Welding fixtures of 250 kg are bolted to the outer beam of each station on a turning frame, and changed often. The beam itself is too thin to thread, so it needs a seat on top.

- Beam: steel tube 60 mm wide with a 4 mm wall, 1,247 mm long on its centre line, both ends mitred at 30° with the longer side outward. The next beams meet it there at the same height.
- From the beam's middle, on its centre line: thirteen M10 fixture screws at 90 mm pitch, and two 10 mm fixture dowels at ±605 mm.
- The tube has 14 mm holes beneath all of these.
- The seats of the whole frame must lie in one plane after welding.
- Spatter lands on it.
- 120 a year.

Thread length decides the thickness. The tube's wall would hold under three pitches of M10; a 10 mm strip holds more than six, one full screw diameter.

The strip is mild steel flat bar, as wide as the tube and mitred like it, so that the neighbouring seats close up at the corners. It is sawn from 12 mm bar and welded along the tube. The frame warps in welding, so the spare 2 mm is faced off afterwards, across all seats in one setting. The thirteen threads and two 10 H7 dowel holes are made after that, which keeps them true to each other.

The dowel holes lie 18.5 mm from the ends on the centre line, or 16 mm square to the mitre. The top stays bare under oil, since paint would spoil the seat.

CAD program (CadQuery, mm):

```python
"""Station strip."""

import math
import cadquery as cq

APOTHEM = 1110  # axis to the outer beams' outer faces
BEAM_W = 60
STRIP_T = 10
MITRE = 30
HOLE_PITCH = 90
FIXTURE_THREAD, FIXTURE_DOWEL = 10, 10  # M10, and 10 H7
FIXTURE_DOWEL_X = 605


def row(count, middle=0):
    return [middle + HOLE_PITCH * (k - (count - 1) / 2) for k in range(count)]


def side_length(own, neighbour):
    """A hexagon's side that lies at own from the axis, between sides at neighbour."""
    return 2 * (neighbour - own * math.sin(math.radians(MITRE))) / math.cos(math.radians(MITRE))


OUTER_R = APOTHEM - BEAM_W / 2
OUTER_L = side_length(OUTER_R, OUTER_R)
OUTER_HOLES, FIXTURE_DOWELS = row(13), [-FIXTURE_DOWEL_X, FIXTURE_DOWEL_X]


def mitre_plan(length, width, mitre):
    """Seen from above: length on the centre line, the long side toward +y."""
    run = width / 2 * math.tan(math.radians(mitre))
    return [(-length / 2 + run, -width / 2), (length / 2 - run, -width / 2), (length / 2 + run, width / 2), (-length / 2 - run, width / 2)]


result = (
    cq.Workplane("XY")
    .polyline(mitre_plan(OUTER_L, BEAM_W, MITRE))
    .close()
    .extrude(STRIP_T)
    .cut(
        cq.Workplane("XY")
        .pushPoints([(x, 0) for x in OUTER_HOLES])
        .circle(FIXTURE_THREAD / 2)
        .extrude(STRIP_T)
    )
    .cut(
        cq.Workplane("XY")
        .pushPoints([(x, 0) for x in FIXTURE_DOWELS])
        .circle(FIXTURE_DOWEL / 2)
        .extrude(STRIP_T)
    )
)
```
